Quantity first: 40 a year, two to a shoe, one on each side of the forefoot. They keep a canvas shoe down on the rails of a leg frame's foot when the wearer lifts it.

Measure from the shoe's middle plane (x = 0) and the rails' top face (z = 0).

- The rail's outer face is at x = 32.5. Its slot, at z = −10, takes an M5 screw.
- The sole rests at z = 0 and overhangs the rail. Keep outside x = 47.5 beside it.
- From z = 33 the canvas slopes inward, 52° from upright. It can take 4 mm cap rivets.

Lifting the foot pulls up to 50 N on each tab. The canvas must not tear and the wearer's other leg brushes past, so no sharp corners. Indoor use, with sweat.

A strip that follows the shoe from rail to canvas needs three bends, so I choose 5052-H32, which bends well, 1.5 mm thick with 1.5 mm inside radii. It is laser-cut, bent on the brake and painted black.

The strip lies 19 mm down the rail's face and is held by one M5 screw. It turns out under the sole, up its side at x = 47.5, then 52° inward over the canvas with a 27 mm flap.

It is 38 mm wide. Under the sole the 50 N pull acts on a lever of about 15 mm: 750 N mm / 14.3 mm³ = 53 MPa, which is low for this sheet.

Two rivets, 20 mm apart, share the pull on the canvas. They sit 17 mm up the flap, in 4.2 mm holes. The four outer corners are rounded at R6.

CAD program (build123d, mm):

```python
"""Forefoot tab."""

from math import cos, radians, sin
from build123d import *

X = Vector(1, 0, 0)
Y = Vector(0, 1, 0)
BAR = 20
HALF = BAR / 2
M5_CLEAR = 5.5
RAIL_PITCH = 45
TIE = RAIL_PITCH + BAR
TAB_WIDE = 38
TAB_T = 1.5
TAB_BEND_R = 1.5
TAB_CORNER = 6
TAB_FOOT, TAB_X, TAB_KNEE, TAB_LEAN, TAB_FLAP = 19, 47.5, 33, 52, 27
RIVET_HOLE = 4.2
RIVET_PITCH = 20
RIVET_UP = 17
FLAP_WAY = Vector(-sin(radians(TAB_LEAN)), 0, cos(radians(TAB_LEAN)))
FLAP_OUT = Y.cross(FLAP_WAY)
RIVETS = [Vector(TAB_X, way * RIVET_PITCH / 2, TAB_KNEE) + FLAP_WAY * RIVET_UP + FLAP_OUT * TAB_T for way in (-1, 1)]


def tab_line():
    """The corners of the tab's middle line (x, z): up the rail, out under the sole, up its side, in over the canvas."""
    knee = Vector(TAB_X, 0, TAB_KNEE) + (X + FLAP_OUT) * (TAB_T / 2 / (1 + FLAP_OUT.X))
    tip = Vector(TAB_X, 0, TAB_KNEE) + FLAP_WAY * TAB_FLAP + FLAP_OUT * (TAB_T / 2)
    return [((TIE + TAB_T) / 2, -TAB_FOOT), ((TIE + TAB_T) / 2, -TAB_T / 2), (knee.X, -TAB_T / 2), (knee.X, knee.Z), (tip.X, tip.Z)]


with BuildPart() as tab:
    with BuildLine(Plane.XZ) as middle:
        FilletPolyline(*tab_line(), radius=TAB_BEND_R + TAB_T / 2)
    with BuildSketch(Plane.XY.offset(-TAB_FOOT)):
        with Locations((tab_line()[0][0], 0)):
            Rectangle(TAB_T, TAB_WIDE)
    sweep(path=middle.line)
    across = tab.edges().filter_by(lambda edge: abs(edge.length - TAB_T) < 1e-4).group_by(Axis.Z)
    fillet(across[0] + across[-1], TAB_CORNER)
    with Locations(Plane((TIE / 2 + TAB_T, 0, -HALF), z_dir=X)):
        Hole(M5_CLEAR / 2, TAB_T)
    with Locations(*[Plane(at, z_dir=FLAP_OUT) for at in RIVETS]):
        Hole(RIVET_HOLE / 2, 2 * TAB_T)

result = tab.part
```
